- One of two soft blocks between the frame of a lifting suit and the wearer's upper back, either side of the spine.
- Base: a flat pad, 194 wide and 191 high. Datum: its lower edge, at mid-width.
- Screws with 12 mm washers stand on the pad at mid-width, 42 and 153 up, and 68 each side, 8 up. They must stay reachable.
- The back lies 35 to 45 mm ahead of the pad.
- A mesh cover, 1 mm thick, is stretched over the block and sewn to the pad.
- Push with a full crate: about 105 N on each block when standing, and 280 N in a deep stoop.
- Sweat; long wear. 200 a year.

The block should spread its push over as much back as the screws allow, and leave the spine free. I make it 78 mm wide, 164 high and 40 deep. Its middle sits 53 mm to the side and 100 up. Under its cover it clears the lower washers by 3 mm, and the pair leaves a 26 mm channel down the spine for air and for the middle screws.

Standing, the pressure is about 105 / (78 x 164) = 8 kPa over the full outline. In a deep stoop it reaches 22 kPa, which has to be tried on wearers.

The front edge has a 12 mm radius and the corners 21 mm. They keep hard rims off the ribs, and let the mesh stretch over without creases. The back stays flat for the pad.

I rout it from a foam slab. A foaming mould wouldn't pay at 200 a year.

The part in FreeCAD (millimetres):

```python
"""Cushion core. Drawn about the middle of its back, which lies on the pad at z = 0; x runs across, y up and z toward the wearer."""

import FreeCAD as App
import Part
from FreeCAD import Vector

CUSHION = (80, 166, 41)
CUSHION_EDGE = 13
MESH_T = 1


def cushion(wall):
    w, h, depth = CUSHION[0] / 2 - wall, CUSHION[1] / 2 - wall, CUSHION[2] - wall
    part = Part.makeBox(2 * w, 2 * h, depth, Vector(-w, -h, 0))
    corners = [e for e in part.Edges if abs(e.CenterOfMass.z - depth / 2) < 0.01]
    part = part.makeFillet(22 - wall, corners)
    rim = [e for e in part.Edges if e.CenterOfMass.z > depth - 0.01]
    return part.makeFillet(CUSHION_EDGE - wall, rim)


def make_cushion_core():
    return cushion(MESH_T)


result = make_cushion_core()
Part.show(result)
```
